- The right flank of a delivery robot's lower shell, between the moving front and the tail.
- Datum: floor under the rear axle's middle; y backward, z up, x outward.
- Outer face: the shell's common surface, with half widths of 209 at z = 72, 267 at 320 and 249 at 440.
- Edges (y, z): front (-353, 438), (-453, 295), (-392, 295) with a radius of 28 there, then toward (-340, 50) as far as the hem at z = 72; tail bonded at y = -25; lamps and trim bonded at z = 438.
- M5 screws: down through a plate with its underside at z = 435, at x = 190, y = -270 and -120; up through a pan with its top at z = 92, at x = 172, y = -180.
- Three 6 mm pegs on the moving front enter rearward at z = 150, 235 and 380, 14 under the skin. They slide 3 and rise 1.
- Tyre: 317.5 diameter, axle at z = 159, inner face at x = 216.5.
- The gearbox's nose, 52 across, stands out round the axle to x = 214.
- A caster sweeps a 91 radius about x = 96, y = -342, up to z = 125. Its rocker tilts 5 degrees either way about x = 0, z = 172.5, which carries the wheel up to 9 further out and 11 higher.
- A splash guard and the foam seal on it cross the front seam at z = 275 to 279.
- Rain, spray; 12 a year.

This is a doubly curved skin that tucks in at the hem and needs lugs and sockets inside. At twelve a year a mould is out of the question, and a simple form wouldn't release it. Sintered PA12, smoothed and painted, makes it in one piece.

The skin is 3 mm. Along the seams it turns inward as a flange, 12 deep from the outer face, which stiffens the edge and gives the tail and lamps a face to bond to. Three 14 mm lugs take heat-set M5 inserts, so no screw shows.

The wheel well clears the tyre by 13 round its tread (radius 172) and by 8.5 at its inner face. Near the hem the front flange is cut back to a 104.5 radius about the caster's swivel.

The front moves, so it isn't screwed here. Its pegs run in sockets 6.8 wide and 8.4 high: 0.4 a side keeps the surfaces flush, and 1.2 up and down lets the front swing. A narrow slit through the flanges lets the splash guard's seal pass.

The part in build123d (millimetres):

```python
"""Side panel right. Drawn from the brief's datum as the left panel, mirrored to minus x,
and last turned by SIDE_NEST[1] to the way it lies in the printer's powder bed."""

import functools
import math
from bisect import bisect
from itertools import accumulate
from build123d import *

X, Y, Z = Vector(1, 0, 0), Vector(0, 1, 0), Vector(0, 0, 1)
CUT, KEEP, SIDES = Mode.SUBTRACT, Mode.INTERSECT, (1, -1)
CLEAR = {3: 3.4, 4: 4.5, 5: 5.5, 6: 6.6, 8: 8.4, 12: 12.5}  # clearance holes


def paired(*spots):
    """Each spot on the left, and its mirror image on the right."""
    return [(side * x, *rest) for side in SIDES for x, *rest in spots]


def facing(point, way, across=None):
    """A place whose z points along way."""
    return Plane(origin=point, x_dir=across, z_dir=way).location


BASE_ROWS = ((72, 209, -462, 132, 4.5, 5), (100, 224, -471, 141, 3.8, 5), (140, 239, -480, 148, 3.4, 5),
             (220, 258, -491, 153, 3.4, 5), (320, 267, -496, 155, 3.4, 5), (400, 262, -490, 150, 3.4, 5.2),
             (440, 249, -478, 140, 3.6, 5.5), (460, 233, -464, 129, 4, 6), (470, 217, -453, 121, 4.3, 6.5))
SHOULDER = BASE_ROWS[-1][0]
WALL = 3
FLANGE_DEPTH = 12
RIM_WIDTH = 16
SHEET = 2
THIN_FOAM = 3
GASKET_GAP = 2
BOND_LINE = 0.1
BUMPER_TOP, BUMPER_R, BUMPER_GAP, FACE_GAP, LAMP_SILL = 295, 28, 1.2, 2, 438
BUMPER_BACK, BUMPER_ROOM = ((-392, BUMPER_TOP), (-340, 50)), (1, 3.5)  # the seam widens downward for the bumper's stroke
DIAGONAL = ((-453, BUMPER_TOP), (-353, LAMP_SILL))
LAMP_CUTS = ((-353, -402), (-317, -303), (-16, 17), (66, 104))  # y at the sill and at OVER
OVER = SHOULDER + 10
TAIL_SEAM, TAIL_SKIRT = -25, 92  # a bonded joint over the arch keeps the panels inside the printer
SIDE_NEST = (Rot(61, 82, 0), Rot(61, -82, 0))
ARCH_R, WELL_X = 172, 208
HATCH_W, HATCH_H, HATCH_Z, HATCH_R = 280, 136, 350, 16  # its sealed upper part; it runs on down to the skirt
HATCH_TOP = HATCH_Z + HATCH_H / 2
TOP_LUGS = {"side": [(190, -270), (190, -120)], "tail": [(180, 55)]}
PAN_LUGS = {"side": [(172, -180)], "tail": [(172, 40)]}
LUG, SEAM_GRIP, PEG_D, PEG_L = 14, 6, 6, 16
SWING_X, SWING_Y, SWING_Z, SWING, SWING_PIN, CHEEK, CHEEK_PLAY = 80, -440, 426, 0.6, (5, 24), 5, 0.3
SWING_SLOT = 3
BUMPER_BUSH = (5.3, 8, 10)
BUMPER_DROP = 2
SPRING_D = 8
SPRING_FITTED = 20
SWITCH_Z = 203
SWITCH_NECK = 17
BUTTRESS_TOE, BUTTRESS_RELIEF = 7, 1.5
PLUNGER_OUT = 8
NOSE_LOW = 137
NOSE_HIGH = 298
COLLAR_R = 87
NOSE_BACK = -444
NOSE_PLATE = 4
TYRE_D = 317.5
AXLE = TYRE_D / 2
TUBE = 25
TUBE_R = 3
RAIL_X = 160
RAIL_Z = 250
RAIL_FRONT = NOSE_BACK + NOSE_PLATE
RAIL_TOP = RAIL_Z + TUBE
BUMPER_BOLT_X = 112.5
FRONT_TUBE_Y = RAIL_FRONT + TUBE / 2
POST = 20
POST_Y = (-385, 100)
ROCKER_Y = -342
CASTER_X = 96
CASTER_D = 125
TRAIL = 28
CASTER_ROOM = TRAIL + CASTER_D / 2 + 14  # kept clear round each swivel; 5 are left when the rocker is at its stop
PAN_TOP = TAIL_SKIRT
GUARD = 1
GUARD_TOP = RAIL_TOP + GUARD
SERVICE_Y = POST_Y[1] + POST / 2
SERVICE_FACE = SERVICE_Y + SHEET
PLATE_TOP, TOP_PLATE = 440, 5


def block(xs, ys, zs, mode=Mode.ADD):
    with Locations((sum(xs) / 2, sum(ys) / 2, sum(zs) / 2)):
        Box(abs(xs[1] - xs[0]), abs(ys[1] - ys[0]), abs(zs[1] - zs[0]), mode=mode)


def rod(d, start, way, length, mode=Mode.ADD):
    with Locations(facing(Vector(start) + way * (length / 2), way)):
        Cylinder(d / 2, length, mode=mode)


def holes(d, spots, way, depth):
    with Locations(*[facing(Vector(spot) + way * (depth / 2), way) for spot in spots]):
        Cylinder(d / 2, depth, mode=CUT)


def level(spots, z):
    return [(x, y, z) for x, y in spots]


def span(width):
    return -width / 2, width / 2


def outline(points, plane=Plane.XY, r=0):
    with BuildSketch(plane) as sketch:
        with BuildLine():
            Polyline(*points, close=True)
        make_face()
        if r:
            fillet(sketch.vertices(), r)
    return sketch.sketch


def pad(width, length, r, z=0, at=(0, 0), plane=Plane.XY):
    with BuildSketch(plane.offset(z)) as sketch:
        with Locations(at):
            RectangleRounded(width, length, r)
    return sketch.sketch


def oval(r, y, lift=0):
    """The nose's upright oval at y; lift raises its lower end."""
    with BuildSketch(Plane.XZ.offset(-y)) as sketch:
        with Locations((0, (NOSE_LOW + lift + NOSE_HIGH) / 2)):
            SlotCenterToCenter(NOSE_HIGH - NOSE_LOW - lift, 2 * r, rotation=90)
    return sketch.sketch


def point_of(place, point):
    return (place * Pos(*point)).position


def way_of(place, way=Z):
    return point_of(place, way) - place.position


def row_at(rows, z):
    """The row at height z, on curves through the given rows that never overshoot them."""
    rates = [[(v - u) / (b[0] - a[0]) for u, v in zip(a, b)] for a, b in zip(rows, rows[1:])]
    inner = [[2 * p * q / (p + q) if p * q > 0 else 0 for p, q in zip(a, b)] for a, b in zip(rates, rates[1:])]
    slopes = [rates[0], *inner, rates[-1]]
    k = min(max(bisect([row[0] for row in rows], z) - 1, 0), len(rows) - 2)
    h = rows[k + 1][0] - rows[k][0]
    t = (z - rows[k][0]) / h
    return [(1 + 2 * t) * (1 - t) ** 2 * a + t * (1 - t) ** 2 * h * p + t * t * (3 - 2 * t) * b + t * t * (t - 1) * h * q
            for a, b, p, q in zip(rows[k], rows[k + 1], slopes[k], slopes[k + 1])]


def skin_point(rows, z, turn):
    """turn runs from -90 at the nose through 0 on the left to 90 at the tail."""
    _, half, front, back, n_front, n_back = row_at(rows, z)
    c, s = math.cos(math.radians(turn)), math.sin(math.radians(turn))
    n = n_back if s > 0 else n_front
    r = (abs(c) ** n + abs(s) ** n) ** (-1 / n)
    return Vector(half * r * c, (front + back) / 2 + (back - front) / 2 * r * s, z)


def skin_normal(rows, z, turn):
    along = skin_point(rows, z, turn + 0.1) - skin_point(rows, z, turn - 0.1)
    return along.cross(skin_point(rows, z + 0.1, turn) - skin_point(rows, z - 0.1, turn)).normalized()


def under_skin(rows, z, turn, depth):
    n = skin_normal(rows, z, turn)
    return skin_point(rows, z, turn) - Vector(n.X, n.Y, 0) * (depth / (1 - n.Z ** 2))


def turn_where(rows, z, x=None, y=None):
    """The turn at which the front of the skin reaches x, or its left side reaches y."""
    low, high = (-180, 0) if y is None else (-90, 90)
    for _ in range(30):
        turn = (low + high) / 2
        p = skin_point(rows, z, turn)
        low, high = (turn, high) if (p.X < x if y is None else p.Y < y) else (low, turn)
    return turn


def skin_section(rows, z, depth, whole=False, steps=28):
    points = [under_skin(rows, z, -90 + 180 * k / steps, depth) for k in range(steps + 1)]
    ways = [X * points[1].X, X * -points[-2].X]
    left = Edge.make_spline(points, ways, parameters=list(range(steps + 1)), scale=False)
    return Wire([left, left.mirror(Plane.YZ) if whole else Edge.make_line(points[-1], points[0])])


@functools.cache
def skin(rows, depth=0, whole=False, count=20):
    """The solid that lies depth under the skin: its left half, or the whole."""
    fine = [rows[0][0] + (rows[-1][0] - min(depth, WALL) - rows[0][0]) * k / 800 for k in range(801)]
    side = [skin_point(rows, z, 0) for z in fine]
    run = [0, *accumulate((b - a).length for a, b in zip(side, side[1:]))]
    levels = [fine[bisect(run, run[-1] * k / count) - 1] for k in range(count)] + [fine[-1]]
    return Solid.make_loft([skin_section(rows, z, depth, whole) for z in levels])


def shoulder_face(inset, z):
    """The shoulder's top outline, drawn in by inset."""
    _, half, front, back, *fullness = BASE_ROWS[-1]
    row = (half - inset, front + inset, back - inset, *fullness)
    return Face(skin_section(((z, *row), (z + 1, *row)), z, 0, whole=True))


def lamp_corners(first, last):
    (a, b), (c, d) = LAMP_CUTS[first], LAMP_CUTS[last]
    return [(b, OVER), (a, LAMP_SILL), (c, LAMP_SILL), (d, OVER)]


def brow_corner(grow):
    """Where the seam over the bumper rounds up into the one round the collar, seen from the front."""
    up = BUMPER_TOP + BUMPER_R
    out = math.sqrt((COLLAR_R + BUMPER_R) ** 2 - (up - NOSE_HIGH) ** 2)
    with BuildSketch(Plane.XZ.offset(-NOSE_BACK)) as sketch:
        with Locations((out, up)):
            Rectangle(2 * BUMPER_R, 2 * BUMPER_R, align=Align.MAX)
            Circle(BUMPER_R - grow, mode=CUT)
    return Solid.extrude(sketch.sketch.face(), Y * -70)


def region(name, inset=0):
    """What a panel covers, seen from the side."""
    ahead, behind, below = -520, 180, BUMPER_BACK[1][1]
    tip, _, heel, end = lamp_corners(0, 3)
    corners = {
        "bumper": [(ahead, BUMPER_TOP), *[(y - room, z) for (y, z), room in zip(BUMPER_BACK, BUMPER_ROOM)], (ahead, below)][::-1],
        "face": [(ahead, BUMPER_TOP), *[(y - FACE_GAP, z) for y, z in (*DIAGONAL, tip)], (ahead, OVER)],
        "side": [*DIAGONAL[::-1], *BUMPER_BACK, (TAIL_SEAM, below), (TAIL_SEAM, LAMP_SILL)],
        "tail": [(TAIL_SEAM, TAIL_SKIRT), (behind, TAIL_SKIRT), (behind, OVER), end, heel, (TAIL_SEAM, LAMP_SILL)],
        "front lens": lamp_corners(0, 1), "strip": lamp_corners(1, 2), "rear lens": lamp_corners(2, 3)}[name]
    with BuildSketch(Plane.YZ.offset(-10)) as sketch:
        Polygon(*corners, align=None)
        if name in ("bumper", "side"):
            fillet(sketch.vertices().sort_by_distance((*BUMPER_BACK[0], 0))[0], BUMPER_R)
        if inset:
            offset(amount=-inset, kind=Kind.INTERSECTION)
    prism = Solid.extrude(sketch.sketch.face(), X * 320)
    return prism + brow_corner(-inset) if name == "bumper" else prism - brow_corner(inset) if name == "face" else prism


def collar_blend():
    """The bumper sweeps forward to the collar, the more the further its skin tucks under."""
    width, sections = 16, []
    for z, turn, rise in ((235, 0, -1), (205, 0, 3), (175, 0, 6), (NOSE_LOW + 10, 0, 9), (NOSE_LOW + 10, 20, 11), (NOSE_LOW + 10, 40, 12), (NOSE_LOW + 10, 65, 12)):
        out = X.rotate(Axis.Y, turn)
        near, far = (Z * z + out * r for r in (COLLAR_R, COLLAR_R + width))
        near, far = (p + Y * skin_point(BASE_ROWS, p.Z, turn_where(BASE_ROWS, p.Z, x=p.X)).Y for p in (near, far))
        crest, foot = near - Y * rise, far + Y
        hollow = (crest + foot) / 2 + Y * (rise + 1.5) / 4
        sections.append(Wire([Edge.make_spline([crest, hollow, foot]), *Wire.make_polygon([foot, far + Y * 2, near + Y * 2, crest], close=False).edges()]))
    return Solid.make_loft(sections).split(Plane.XY.offset(BASE_ROWS[0][0]))


def guard_plan(depth, z):
    """The room over the frame, depth inside the skin, the wheel wells and the nose."""
    arch = math.sqrt(ARCH_R ** 2 - (GUARD_TOP - AXLE) ** 2)
    with BuildSketch(Plane.XY.offset(z)) as sketch:
        add(Face(skin_section(BASE_ROWS, GUARD_TOP + THIN_FOAM, depth, whole=True)).translate(Z * -(GUARD_TOP + THIN_FOAM)))
        with Locations(*paired((WELL_X - depth + 50, 200 - arch - depth))):
            Rectangle(100, 400, mode=CUT)
        with Locations((0, RAIL_FRONT - WALL + depth - 50)):
            Rectangle(2 * (COLLAR_R - WALL + depth), 100, mode=CUT)
    return sketch.sketch


def seam_point(seam, z):
    """On a side seam at height z, inside the shell."""
    (y0, z0), (y1, z1) = seam
    y = y0 + (y1 - y0) * (z - z0) / (z1 - z0)
    turn = turn_where(BASE_ROWS, z, y=y)
    return Vector(round(skin_point(BASE_ROWS, z, turn).X - (FLANGE_DEPTH + 2) / skin_normal(BASE_ROWS, z, turn).X), y, z)


def brow_place(x):
    """On the seam over the bumper; its z points up into the face panel."""
    return facing(under_skin(BASE_ROWS, BUMPER_TOP, turn_where(BASE_ROWS, BUMPER_TOP, x=x), FLANGE_DEPTH + 2), Z, X)


SEAM_SCREWS = [("face", "bumper", brow_place(125)), ("face", "bumper", brow_place(150))]
SEAM_PEGS = [("bumper", seam_point(BUMPER_BACK, 235)), ("bumper", seam_point(BUMPER_BACK, 150)), ("face", seam_point(DIAGONAL, 380))]
BUTTRESS_X, SWITCH_SET = RAIL_X - LUG / 2, (SWITCH_NECK - NOSE_PLATE) / 2
SWITCHES = [facing((side * BUTTRESS_X, RAIL_FRONT + SWITCH_SET, SWITCH_Z), -Y, Z * side) for side in SIDES]
SPRINGS = [facing((side * BUTTRESS_X, RAIL_FRONT, RAIL_Z - TUBE / 2), -Y, X) for side in SIDES]
BUMPER_SHELF = RAIL_Z - TUBE - BUMPER_DROP
STROKE = (SWING_Z - RAIL_Z + TUBE - TUBE_R) * math.tan(math.radians(SWING))  # where the buttress meets the front tube


def hatch_outline(gap=0):
    low = TAIL_SKIRT - 2 * HATCH_R
    return pad(HATCH_W - 2 * gap, HATCH_TOP - low - 2 * gap, HATCH_R - gap, -SERVICE_FACE - GASKET_GAP, (0, (HATCH_TOP + low) / 2), Plane.XZ)


def tail_joint(x):
    """The face on which the tail's halves meet over the hatch."""
    outer = [under_skin(BASE_ROWS, z, 90, 1) for z in (HATCH_TOP + 0.5, 430, 440, 450, 456, 461, 466)]
    rim = BASE_ROWS[-1][3] - RIM_WIDTH + 0.5
    inner = [(rim + 12, SHOULDER - 1), (rim, SHOULDER - 1), (rim, SHOULDER - 8), (rim + 12, SHOULDER - 16), (outer[0].Y - 10, outer[0].Z)]
    return outline([*[(p.Y, p.Z) for p in outer], *inner], Plane.YZ.offset(x))


@functools.cache
def panel(name):
    """A left panel of the lower shell: the skin, a flange along each seam, and its lugs."""
    gap = BUMPER_GAP if name == "bumper" else 0
    under_plate = PLATE_TOP - TOP_PLATE
    top, low = TOP_LUGS.get(name, []), PAN_LUGS.get(name, [])
    with BuildPart() as inside:
        for x, y in top:
            block((x - LUG / 2, 280), (y - LUG / 2, y + LUG / 2), (under_plate - LUG, under_plate))
        for x, y in low:
            block((x - LUG / 2, 280), (y - LUG / 2, y + LUG / 2), (PAN_TOP, PAN_TOP + LUG))
            rod(2 * (ARCH_R + WALL), (WELL_X - WALL, 0, AXLE), X, 80)  # wheel well
        if name == "face":  # a fork round the hanger
            for x in (SWING_X - LUG / 2 - CHEEK_PLAY - CHEEK, SWING_X + LUG / 2 + CHEEK_PLAY):
                block((x, x + CHEEK), (-520, SWING_Y + LUG / 2), (SWING_Z - LUG / 2, SWING_Z + LUG / 2))
        if name == "bumper":  # a shelf that slides under the front tube, a buttress whose toe takes knocks to it, and a pad for the switch
            block((BUMPER_BOLT_X - 10, RAIL_X), (-520, FRONT_TUBE_Y + 10), (BUMPER_SHELF - SEAM_GRIP, BUMPER_SHELF))
            block((RAIL_X - LUG, RAIL_X), (-520, RAIL_FRONT - STROKE - BUTTRESS_RELIEF), (BUMPER_SHELF, RAIL_Z - 5))
            block((RAIL_X - LUG, RAIL_X), (-520, RAIL_FRONT - STROKE), (BUMPER_SHELF, BUMPER_SHELF + BUTTRESS_TOE))
            rod(LUG, point_of(SWITCHES[0], Z * (SWITCH_NECK + PLUNGER_OUT)), -Y, 30)
    with BuildPart() as part:
        add(skin(BASE_ROWS))
        add(region(name, gap), mode=KEEP)
        add(skin(BASE_ROWS, WALL) & region(name, gap + WALL), mode=CUT)
        add(skin(BASE_ROWS, FLANGE_DEPTH), mode=CUT)
        extrude(shoulder_face(RIM_WIDTH, SHOULDER - 20), 30, dir=Z, mode=CUT)
        if inside.part:
            add([lump & region(name) for lump in (inside.part & skin(BASE_ROWS, WALL / 2)).solids()])
        if name == "face":
            holes(SWING_PIN[0] + BOND_LINE, [(SWING_X - LUG, SWING_Y, SWING_Z)], X, 2 * LUG)
        if name == "bumper":
            add(collar_blend())
            with BuildSketch(Plane.XY.offset(BUMPER_SHELF)):  # the slot's rear end rests on the bush
                with Locations((BUMPER_BOLT_X, FRONT_TUBE_Y - (SWING_SLOT + 1) / 2)):
                    SlotCenterToCenter(SWING_SLOT, BUMPER_BUSH[1] + 1, rotation=90)
            extrude(amount=-SEAM_GRIP, mode=CUT)
            holes(SPRING_D + 0.6, [SPRINGS[0].position], -Y, SPRING_FITTED)
        if name in ("bumper", "side"):
            holes(2 * CASTER_ROOM, [(CASTER_X, ROCKER_Y, 0)], Z, CASTER_D)
            extrude(guard_plan(WALL + 0.3, RAIL_TOP).face().split(Plane.XZ.offset(-ROCKER_Y)), 2 * GUARD + THIN_FOAM, dir=Z, mode=CUT)  # the guard's seal passes the flanges
        if top:
            holes(6, level(top, under_plate), -Z, 11)  # M5 inserts
        if low:
            holes(6, level(low, PAN_TOP), Z, 11)
            rod(2 * ARCH_R, (WELL_X, 0, AXLE), X, 80, CUT)
            rod(60, (WELL_X - 10, 0, AXLE), X, 20, CUT)  # the gearbox's nose passes here
        if name in ("face", "bumper"):
            extrude(oval(COLLAR_R + BUMPER_GAP, -400, lift=10), 120, mode=CUT)
        if name == "tail":
            extrude(hatch_outline(), -60, mode=CUT)
            block(span(GASKET_GAP), (0, 200), (HATCH_Z, OVER), CUT)
            extrude(tail_joint(GASKET_GAP / 2), WALL, dir=X)
        for owner, at in SEAM_PEGS:
            if name in (owner, "side"):
                add(Solid.make_cylinder(LUG / 2, 23, Plane(at - Y * 9, z_dir=Y)) & region(name, gap))
            if name == owner:
                rod(PEG_D, at - Y * 6, Y, PEG_L)
                with Locations(facing(at + Y * (PEG_L - 3), Y)):
                    Cone(PEG_D / 2, 1, 6)
            if name == "side":
                extrude(pad(PEG_D + 0.8, PEG_D + 2.4, PEG_D / 2, 10 - at.Y, (at.X, at.Z), Plane.XZ), -30, mode=CUT)
        for head, nut, place in SEAM_SCREWS:
            at, way = place.position, way_of(place)
            if name == head:
                rod(LUG, at, way, SEAM_GRIP)
                holes(CLEAR[4], [at], way, SEAM_GRIP)
            if name == nut:
                rod(LUG - 2, at, -way, 9)
                holes(5, [at], -way, 7)  # M4 insert
    return part.part


def mirrored(left):
    with BuildPart() as part:
        add(left)
        mirror(about=Plane.YZ, mode=Mode.REPLACE)
    return part.part


def nested(nest, *halves):
    with BuildPart() as part:
        for half in halves:
            add(half.transform_shape(Matrix(nest.wrapped.Transformation())))
    return part.part


result = nested(SIDE_NEST[1], mirrored(panel('side')))
```
